A drone's satellite receiver and compass sit in a small round housing on a mast, away from the power leads. Please design the housing's lower half.

Count heights from the mast's shoulder, on its axis, with the nose at -y. The shoulder is 18.5 mm across. From it a spigot rises 10 mm, 13.9 mm in diameter, with a flat 6 mm ahead of the axis; a 3 mm cable comes up through it. The receiver is a disc 61 mm across and 1.2 mm thick, whose underside belongs at 23 mm. A connector 9 x 5 mm hangs 3 mm below its middle. It has two 2.2 mm holes at (-21, -18) and (21, -18). The cover is 70 mm across and meets this part at 24 mm, with a skirt 66 mm inside.

The compass must point at the nose without adjustment. Expect spray, sun and knocks when the drone is carried. Yearly need: 2,500.

Heading is the point of this part, so two features fix it. The 14 mm socket has a flat inside that matches the spigot's with 0.05 mm of play, and two 2 mm pegs enter the receiver's holes. The compass cannot be fitted askew.

I mould it in ASA, which is non-magnetic and stands sun. It parts at its widest edge, and a two-part tool releases it. The dish and the socket's round bore draw upward. The socket's flat leans 0.6° the other way, to match the spigot's, and over its 10 mm would catch an upward core by 0.1 mm; so a pin on the tool's lower half, which shuts off against that core, must form the flat.

The socket's wall is 2.25 mm, flush with the mast outside. From a height of 16 mm the body flares to 70 mm across. A ledge at 23 mm carries the receiver near its rim, where the disc has no parts underneath, and the connector hangs free in the dish below with its cable.

At 24 mm a flat rim meets the cover. Inside it a lip 65.8 mm across rises 2.5 mm, which centres the skirt with 0.1 mm of play and gives the adhesive a long path against water.

The part in OpenSCAD (millimetres):

```openscad
// Puck base.

$fn = 180;

MAST_D = 18.5;
SPIGOT_D = 13.9;
SPIGOT_H = 10;
SPIGOT_FLAT = 6;  // the flat points the compass at the nose
PUCK_D = 70;
PUCK_NECK = 16;
PUCK_SPLIT = 24;
PUCK_WALL = 2;
PUCK_LEDGE = 23;
MODULE_PEG = 2;
MODULE_PEG_AT = [[-21, -18], [21, -18]];

r = PUCK_D / 2;
lip = PUCK_D / 2 - PUCK_WALL - 0.1;
bore = SPIGOT_D / 2 + 0.05;

function slope(degrees) = tan(degrees);

function unit(v) = v / norm(v);

// The arc that rounds corner p between its neighbours a and b.
function fillet(a, p, b, radius, steps = 16) =
    let (
        u = unit(a - p),
        v = unit(b - p),
        inward = unit(u + v),
        along = unit(v - u),
        half = acos(u * v) / 2,
        centre = p + inward * radius / sin(half)
    )
    [for (i = [0:steps])
        let (t = (90 - half) * (2 * i / steps - 1))
        centre + radius * (along * sin(t) - inward * cos(t))];

// A boss or core pin on the z axis: d across at its tip, and wider by its draft toward its root.
module peg(d, tip, root, draft = 0.6) {
    translate([0, 0, root])
        cylinder(h = tip - root, r1 = d / 2 + (tip - root) * slope(draft), r2 = d / 2);
}

// Half section of a round piece through [r, z] points; a third number rounds its corner.
module half_section(points) {
    n = len(points);
    xy = [for (p = points) [p[0], p[1]]];
    polygon([for (i = [0:n - 1])
        each len(points[i]) == 3
            ? fillet(xy[(i + n - 1) % n], xy[i], xy[(i + 1) % n], points[i][2])
            : [xy[i]]]);
}

// What the flat takes off the front of the mast's spigot, from the mast's top upward.
module spigot_flat(play) {
    high = PUCK_NECK + 3;
    y = -SPIGOT_FLAT - play;
    rotate([90, 0, 90])
        linear_extrude(MAST_D, center = true)
            polygon([[y, 0], [y + high * slope(0.6), high], [-MAST_D, high], [-MAST_D, 0]]);
}

module key() {
    intersection() {
        cylinder(h = SPIGOT_H, r = bore + 0.5);
        spigot_flat(0.05);
    }
}

module base() {
    rotate_extrude()
        half_section([
            [bore, 0],
            [MAST_D / 2, 0],
            [MAST_D / 2 + 0.2, PUCK_NECK, 2],
            [r - 1.5, PUCK_SPLIT - 2.3],
            [r - 0.03, PUCK_SPLIT - 1.2],
            [r, PUCK_SPLIT],
            [lip, PUCK_SPLIT],
            [lip - 0.05, PUCK_SPLIT + 2.5],
            [lip - 1.4, PUCK_SPLIT + 2.5],
            [lip - 1.5, PUCK_LEDGE],
            [r - 9, PUCK_LEDGE],
            [bore + 0.2, PUCK_NECK + 1.7, 2]
        ]);
    key();
    for (at = MODULE_PEG_AT)
        translate(at)
            peg(MODULE_PEG, PUCK_LEDGE + 2, PUCK_LEDGE - 0.5);
}

base();
```
